A small motor in a toy robot's head drives a worm and a gear. Something must hold the motor down and steady the top of the gear's pin. Datum: the tops of two screw posts, z 0; x and y from the head's turn axis.

- Posts for 2.6 x 8 mm screws at (-25.5, -30) and (23, -18).
- The motor, 20.1 mm wide and 15.1 high, 25 long, lies along x from -4.5 with its axis at y -33.9, z -3.5. Its flat top is at z 4.05, and it rests on a bed below, which stops it endways but not sideways.
- The worm, 7 mm across, lies on the same axis from x -7.5 to -17.5.
- Gear pin, 2 mm, at (-15, -20.7): upper end z 1.4; the gear's top face is at z -2.
- The gear pushes on its pin with about 7 N when the head is forced.
- The head's cap leaves 2 mm over the motor.
- 50,000 a year.

The pin needs support above the gear, or 7 N would lever it in its lower seat and spoil the worm's mesh. The motor needs a lid, and a wall on each side, since the worm's teeth push it away from the gear. One ABS moulding does both and goes on from above with two screws.

A 2 mm plate runs from post to post by way of motor and pin. Over the motor it rises into a saddle 12 mm long, with side walls about 1.6 mm thick that reach 4 mm below the plate. Its roof is 1.5 mm thick, which fits under the cap, and lies on the motor's flat, so the motor can neither lift nor roll.

Beside the saddle the plate is relieved for the worm. A boss 4.6 mm across comes down to 0.2 mm above the gear and keeps it from climbing. The pin enters a blind hole in it with 0.2 mm to spare at the end, so the plate seats on the posts and not on the pin. It all draws in one direction, parted under the plate.

CAD program (FreeCAD, mm):

```python
"""Head gear cover. Holds the motor down and carries the top of the gear's pin.
Modelled where it stands in the robot: the brief's datum lies at (0, -108, 143)."""

import math
import FreeCAD as App
import Part
from FreeCAD import Vector

DRAFT = 0.75
PLAY = 0.2
CLEAR = 2.9
GRIP = 2
NECK_Y = -108
MODULE = 0.5
PIN_D = 2
PINION_SHIFT, WHEEL_SHIFT = 0.3, -0.1
COMPOUNDS = [(30, 10, 2.5, 4), (30, 12, 3, 5.3), (40, 12, 3, 6.5)]  # teeth and widths of wheel and pinion
HEAD_SECTOR = 90
WORM_R = 3.1
WORM_MESH = 6
WORM_START = (2, 3)
WORM_LEAD = math.pi * MODULE
MOTOR_D = 20.1
MOTOR_FLATS = 15.1


def centres(pinion, wheel, module=MODULE):
    return module * ((pinion + wheel) / 2 + PINION_SHIFT + WHEEL_SHIFT)


def polar(radius, degrees, centre=(0, 0)):
    return (centre[0] + radius * math.cos(math.radians(degrees)), centre[1] + radius * math.sin(math.radians(degrees)))


PIN_L = [12, 16, 16]
TURN_AXIS = (0, NECK_Y)
TURN_ANGLE = -126
TURN_Z = 139.5
TURN_IDLER = polar(centres(COMPOUNDS[2][1], HEAD_SECTOR), TURN_ANGLE, TURN_AXIS)
TURN_MOTOR = (TURN_IDLER[0] + WORM_START[1] + WORM_MESH + WORM_LEAD, TURN_IDLER[1] - WORM_R - MODULE * COMPOUNDS[2][0] / 2 - 0.05)
TURN_PIN_Z, TURN_POSTS, TURN_POST_Z = 128.4, [(-25.5, -138), (23, -126)], 143


def tan(degrees):
    return math.tan(math.radians(degrees))


def box(x0, x1, y0, y1, z0, z1):
    return Part.makeBox(x1 - x0, y1 - y0, z1 - z0, Vector(x0, y0, z0))


def peg(x, y, z0, z1, d):
    """A round boss or core pin, d across."""
    return Part.makeCylinder(d / 2, z1 - z0, Vector(x, y, z0))


def rib(x0, x1, y0, y1, z0, z1, draft=DRAFT):
    """A block of this size at z0, drafted towards z1."""
    long, wide, high = x1 - x0, y1 - y0, abs(z1 - z0)
    less = high * tan(draft)
    way = math.copysign(1, z1 - z0)
    wedge = Part.makeWedge(0, 0, 0, less, less, long, high, wide, wide - less, long - less)
    wedge.Placement = App.Placement(Vector(x0, y1 if way > 0 else y0, z0), App.Rotation(Vector(1, 0, 0), 90 * way))
    return wedge


def wrap(circles):
    """The outline of a band round circles (x, y, radius), listed anticlockwise."""
    normals = []
    for a, b in zip(circles, circles[1:] + circles[:1]):
        normals.append(math.degrees(math.atan2(b[1] - a[1], b[0] - a[0]) - math.acos((a[2] - b[2]) / math.dist(a[:2], b[:2]))))
    edges = []
    for k, (a, b) in enumerate(zip(circles, circles[1:] + circles[:1])):
        turn = (normals[k] - normals[k - 1]) % 360
        start, middle, end = [Vector(*polar(a[2], normals[k - 1] + turn * f, a), 0) for f in (0, 0.5, 1)]
        edges.append(Part.Arc(start, middle, end).toShape())
        edges.append(Part.LineSegment(end, Vector(*polar(b[2], normals[k], b), 0)).toShape())
    return Part.Wire(edges)


def lobe(circles, z0, z1):
    """A solid round circles."""
    return Part.Face(wrap(circles)).extrude(Vector(0, 0, z1 - z0)).translated(Vector(0, 0, z0))


def turned(*points):
    """A profile of (radius, z) revolved about Z."""
    outline = Part.makePolygon([Vector(r, 0, z) for r, z in points + points[:1]])
    return Part.Face(outline).revolve(Vector(0, 0, 0), Vector(0, 0, 1), 360)


def pin_seat(x, y, z0, z1):
    seat = turned((0, 0), (PIN_D / 2 + 0.3, 0), (PIN_D / 2 + 0.01, 0.4), (PIN_D / 2 + 0.01, z1 - z0), (0, z1 - z0))
    return seat.translated(Vector(x, y, z0))


def gear_cover_rooms():
    """What the gear cover leaves free for the motor and the worm."""
    x, y = TURN_MOTOR
    return [
        rib(x - 1, x + 40, y - MOTOR_D / 2 - 0.13, y + MOTOR_D / 2 + 0.13, TURN_POST_Z - 5, TURN_Z + MOTOR_FLATS / 2, 0.55),
        box(x - 14, x, y - 4.2, y + 4.2, 130, TURN_POST_Z + 0.6),
    ]


x, y = TURN_MOTOR
cover = lobe([(*TURN_POSTS[0], 4), (x + 3, y - 7, 5), (x + 13, y - 7, 5), (*TURN_POSTS[1], 4), (*TURN_IDLER, 5)], TURN_POST_Z, TURN_POST_Z + GRIP)
for end in (TURN_POST_Z - 4, TURN_Z + MOTOR_FLATS / 2 + 1.5):
    cover = cover.fuse(rib(x + 2, x + 14, y - MOTOR_D / 2 - 1.7, y + MOTOR_D / 2 + 1.7, TURN_POST_Z, end))
cover = cover.fuse(peg(*TURN_IDLER, TURN_Z + 1.5 + PLAY, TURN_POST_Z + 3, 4.6)).removeSplitter()

tools = gear_cover_rooms()
tools.append(pin_seat(*TURN_IDLER, TURN_Z + 1.5 + PLAY, TURN_PIN_Z + PIN_L[2] + 0.2))
tools += [peg(*at, TURN_POST_Z, TURN_POST_Z + GRIP, CLEAR) for at in TURN_POSTS]
for tool in tools:
    cover = cover.cut(tool)

result = cover.removeSplitter()
Part.show(result)
```
